Inside a cabinet's end panel, a mains cord and an air conduit each need a firm point where a pull from outside stops. Each has a plastic clamp; this small piece carries the clamp and is welded to the 2 mm panel.

- The clamp's foot is 66 × 24 mm and 6 mm thick, with two M5 × 12 screws 52 mm apart. It holds the cord or conduit 28 mm above the foot's underside.
- In both places the foot's underside is square to the panel. For the cord, its long side runs along the panel, its middle 20 mm off it.
- For the conduit, its long side points away from the panel, its middle 35 mm off it.
- One piece should serve both places.
- A tug of 100 N, in any direction.
- The screws are driven from the clamp's side, and there is no room for a spanner behind.
- 800 a year.

A plain 70 × 40 mm rectangle does both jobs. Welded by its long edge it puts the clamp's middle 20 mm from the panel; welded by its short edge, 35 mm. The 66 × 24 mm foot fits on it either way. On the short-edge tab it ends 2 mm from the panel, too near for a weld bead: there the bead runs the full 40 mm behind, but on the clamp's side only along the 8 mm left free on either side of the foot.

No spanner fits behind, so the plate carries the threads: two M5 holes, 52 mm apart. At 6 mm thick it takes all of the 6 mm that the screws reach past the clamp's foot, and their tips end flush.

The short-edge weld is the worse case. The conduit lies 35 mm out and 31 mm above the plate's middle, so 47 mm from the weld. A 100 N tug gives up to 4.7 N m on a 40 × 6 mm section, about 20 N/mm². The 2 mm panel is weaker: it takes half the moment on either side of the weld, 2.35 N m on 40 × 2 mm, about 90 N/mm². Stainless 304 yields at about 210, so the panel holds too.

Stainless 304 welds to the stainless panel. The outline is laser-cut, then the holes are drilled and tapped.

CAD program (FreeCAD, mm):

```python
"""Cord tab."""

import FreeCAD as App
import Part
from FreeCAD import Vector

CORD_TAB = (70, 40, 6)
HOSE_CLAMP_SCREWS = 52


def grid(xs, ys, z=0):
    return [Vector(x, y, z) for x in xs for y in ys]


def either(size):
    return -size / 2, size / 2


def drilled(shape, places, diameter, depth):
    holes = [Part.makeCylinder(diameter / 2, depth, place - Vector(0, 0, depth)) for place in places]
    return shape.cut(holes)


def make_cord_tab():
    length, width, thickness = CORD_TAB
    tab = Part.makeBox(length, width, thickness, Vector(-length / 2, -width / 2, 0))
    return drilled(tab, grid(either(HOSE_CLAMP_SCREWS), [0], thickness), 5, thickness)


result = make_cord_tab()
Part.show(result)
```
